On the front of a curtain opener, a light sensor looks out through a small round window. An indicator lamp sits 25 mm below it on the same circuit board and must not fool it. This piece frames the window and leads daylight to the sensor. Depths run back from the outer face of the housing, on the sensor's axis.

- Housing: round hole of 9.22 mm; flat inner face at 1.9 mm depth, 13 mm wide.
- Window: disc of 4.2 mm, flush with the outside, with a 6.2 mm flange from 1.4 to 2.5 mm depth; glued in from behind.
- Circuit board: front face at 10.9 mm depth.
- Fitted from inside before the board; it must not fall out or push in.
- Indoor use, no load beyond a fingertip; 100,000 a year.

Stray light from the lamp is the problem, so the ring continues as a tube almost to the board, ending 0.1 mm short of it. Black ABS keeps light from passing through the wall, which is a little over 1 mm thick.

The front is 9.3 mm across, 0.08 mm more than the hole, so it holds by a light press. An 11.5 mm flange behind the housing stops it from coming out forwards. The board stops it from moving back.

A 4.3 mm bore takes the window, and the step behind it seats the window's flange at 1.4 mm. The tube's inside widens toward the board, so one core draws out from behind.

CAD program (CadQuery, mm):

```python
"""Sensor ring, about the sensor's axis, Y. The housing's outer face is at y = -30.5, and depth runs toward +Y."""

import cadquery as cq

BODY_D = 61
SENSOR_D = 9.3
WINDOW_D = 4.2
FACE_Y = -BODY_D / 2
SEAT_Y = -28.6  # flat pad behind the front face
WINDOW_SEAT_Y = FACE_Y + 1.4
BOARD_T = 1.6
BOARD_Y = -18
BOARD_FACE_Y = BOARD_Y - BOARD_T

r = SENSOR_D / 2
# The flange, and the tube that shades the sensor from the indicator
ring = (
    cq.Workplane("XY")
    .polyline([(WINDOW_D / 2 + 0.05, FACE_Y), (r - 0.2, FACE_Y), (r, FACE_Y + 0.2), (r, SEAT_Y), (r + 1.1, SEAT_Y), (r + 1.1, SEAT_Y + 1.1),
               (r + 0.1, SEAT_Y + 1.1), (r, BOARD_FACE_Y - 0.1), (r - 1.1, BOARD_FACE_Y - 0.1), (r - 1.25, WINDOW_SEAT_Y), (WINDOW_D / 2 + 0.05, WINDOW_SEAT_Y)])
    .close()
    .revolve(360, (0, 0, 0), (0, 1, 0))
)

result = ring
```
